- Pushes the live moving contact of a 12 kV breaker pole from an earthed drive. It joins two metal parts and insulates them from each other.
- Datum: lower end, on the rod's axis.
- Earthed spring cup: 52 mm across, from 0 to 83, open below, top edge rounded; a waist of 50 mm from 40 to 50, knurled above it.
- Live stud: round head of 32 mm from 102 to 116, edges rounded, rim knurled; a 19 mm shank leads up from it.
- Load: 2,200 N of compression when closed, a jerk downward at each opening, and 40 N m once, as the rod is screwed on.
- Voltage: 42 kV for a minute, 75 kV impulse.
- Room: 44 mm round the axis. Live parts hang above, from 120 up beyond 39 mm out, and from 130 up nearer the axis.
- Indoors, some dust; 10,000 operations.
- 3,600 a year.

Epoxy insulates and grips both metal parts in one step, so the rod is cast around them by pressure gelation, with no screwed joint in the insulation.

Between cup and stud lie 19 mm of solid resin: 75 / 19 = 3.9 kV/mm at the impulse. The contact force presses on it over the stud's head with 2,200 / 804 = 2.7 MPa.

When the drive pulls down, 5 mm of resin above the head hold the stud, and resin in the cup's waist holds the cup. Tightening loads the straight rim of the head with 40,000 / (2π x 16² x 6) = 4.1 MPa at most.

The surface is the weaker path, as dust settles there. Eight sheds, 7 mm deep and 12 mm apart, lengthen it from about 140 to 230 mm. They reach 38 mm out and stay 6 mm clear of the room's wall.

The cup's cover is 5 mm thick. Above the sheds the body narrows from 62 to 48 mm, away from the live parts overhead, and ends at 121 mm.

The model, in OpenSCAD:

```openscad
// Insulating rod. Its lower end, the brief's datum, lies at z = 16.

$fn = 180;
eps = 0.01;

ROD_SHED_PITCH = 12;
ROD_Z = 16;
ROD_TOP = 137;
CUP_D = 52;
CUP_DEEP = 78;
STUD_D = 19;
STUD_HEAD = ROD_TOP - 19;

core = CUP_D / 2 + 5;
sheds = [
    for (k = [0:7])
        let (z = ROD_Z + 8 + k * ROD_SHED_PITCH)
        each [[core, z - 3], [core + 7, z - 2, 1.5], [core + 7, z + 2, 1.5], [core, z + 3]]
];

function xy(p) = [p[0], p[1]];
function unit(v) = v / norm(v);

// The arc of radius r that rounds corner p between its neighbours a and b.
function corner_arc(a, p, b, r) =
    let (
        u = unit(a - p),
        v = unit(b - p),
        angle = acos(u * v),
        centre = p + unit(u + v) * r / sin(angle / 2),
        from = p + u * r / tan(angle / 2) - centre,
        start = atan2(from[1], from[0]),
        sweep = (180 - angle) * sign(v[0] * u[1] - v[1] * u[0]),
        steps = ceil(abs(sweep) / 6)
    )
    [for (i = [0:steps])
        let (t = start + sweep * i / steps)
        centre + r * [cos(t), sin(t)]];

// A polygon; a third number rounds that corner.
module outline(points) {
    n = len(points);
    polygon([
        for (i = [0:n - 1])
            let (p = points[i])
            each len(p) == 3
                ? corner_arc(xy(points[(i + n - 1) % n]), xy(p), xy(points[(i + 1) % n]), p[2])
                : [p]
    ]);
}

// Its head is rounded to grade the field, and knurled for the resin's grip.
module rod_stud_section() {
    head = STUD_HEAD;
    r = STUD_D / 2;
    outline([[-eps, head], [16, head, 5], [16, head + 14, 3], [r, head + 14],
             [r, ROD_TOP + eps], [-eps, ROD_TOP + eps]]);
}

// Its top faces the live stud, and is rounded to grade the field.
module spring_cup_section() {
    r = CUP_D / 2;
    low = ROD_Z + 40;
    high = ROD_Z + 50;
    top = ROD_Z + CUP_DEEP + 5;
    outline([[-eps, ROD_Z - eps], [r, ROD_Z - eps], [r, low], [r - 1, low],
             [r - 1, high], [r, high], [r, top, 4], [-eps, top]]);
}

module rod() {
    rotate_extrude()
        difference() {
            outline([[0, ROD_Z], [core, ROD_Z], each sheds, [core, ROD_TOP - 22, 3],
                     [24, ROD_TOP - 10, 6], [24, ROD_TOP, 4], [0, ROD_TOP]]);
            spring_cup_section();
            rod_stud_section();
        }
}

rod();
```
